If a gym machine's cable goes slack, it must not jump off its pulley. The pulley is 114 mm across and 20 mm wide, and the cable 4.8 mm thick. It turns between two steel cheeks, 25 mm apart, welded under a flat tube whose underside is 74 mm above the pulley's centre. The cheeks cross that tube at 52 degrees. Their top edges run from 40 mm on the weight stack's side of the centre to 58 mm on the other; midway between them, the tube ends about 3 mm past the centre, and the rest stands free in front of it. The keeper belongs in this space, on the stack's side, and also ties the cheeks together. It meets only the slap of a loose cable. The bracket is welded and coated as a whole; 400 are made a year.

A single strip can tie the cheeks and guard the rim. I laser cut it from 3.04 mm mild steel, 25 mm wide, so that it also sets the distance between the cheeks while they are welded.

Its flat web is 87 mm long. About 32 mm of it lies against the tube, and the other 55 mm ties the cheeks where they stand out in front. It runs from the cheeks' far end to 29 mm on the stack's side of the centre. There one fold of 64 degrees, with an inner radius of 3.5 mm, turns a tongue down toward the rim. The straight part of the tongue is 44 mm long and ends about 2.3 mm from the pulley. That is less than half the cable's thickness, so the cable cannot pass, yet the pulley turns free. One fold in one direction needs a single stroke of the press brake.

The model, in FreeCAD:

```python
"""Cable keeper. The web between the cheeks; its tongue stands close over the pulley's rim.

Drawn upside down: the face at z = 0 goes up against the tube, and the tongue rises here.
The fold starts at x = 0, which is 29 mm from the pulley's centre; +x points to the stack's side.
"""

import math

import FreeCAD as App
import Part
from FreeCAD import Vector

SHEET = 3.04
CHEEK_GAP = 25
CHEEK_FRONT = 58
KEEPER_AT, KEEPER_R, KEEPER_ANGLE, KEEPER_L = 29, 3.5, 64, 44  # its tongue passes the rim at half the cable's diameter


def fold(width, thickness, radius, angle, leg):
    """A flange that leaves the sheet's edge along x and folds up."""
    outer = radius + thickness

    def on_bend(r, degrees):
        a = math.radians(degrees)
        return Vector(r * math.sin(a), -width / 2, outer - r * math.cos(a))

    c, s = math.cos(math.radians(angle)), math.sin(math.radians(angle))
    along = Vector(leg * c, 0, leg * s)
    outer_start, outer_end = on_bend(outer, 0), on_bend(outer, angle)
    inner_start, inner_end = on_bend(radius, 0), on_bend(radius, angle)
    outer_tip = outer_end + along
    inner_tip = inner_end + along

    profile = Part.Wire([
        Part.Arc(outer_start, on_bend(outer, angle / 2), outer_end).toShape(),
        Part.LineSegment(outer_end, outer_tip).toShape(),
        Part.LineSegment(outer_tip, inner_tip).toShape(),
        Part.LineSegment(inner_tip, inner_end).toShape(),
        Part.Arc(inner_end, on_bend(radius, angle / 2), inner_start).toShape(),
        Part.LineSegment(inner_start, outer_start).toShape(),
    ])
    return Part.Face(profile).extrude(Vector(0, width, 0))


keeper = Part.makeBox(
    CHEEK_FRONT + KEEPER_AT, CHEEK_GAP, SHEET,
    Vector(-(CHEEK_FRONT + KEEPER_AT), -CHEEK_GAP / 2, 0),
)
keeper = keeper.fuse(fold(CHEEK_GAP, SHEET, KEEPER_R, KEEPER_ANGLE, KEEPER_L)).removeSplitter()

result = keeper
Part.show(result)
```
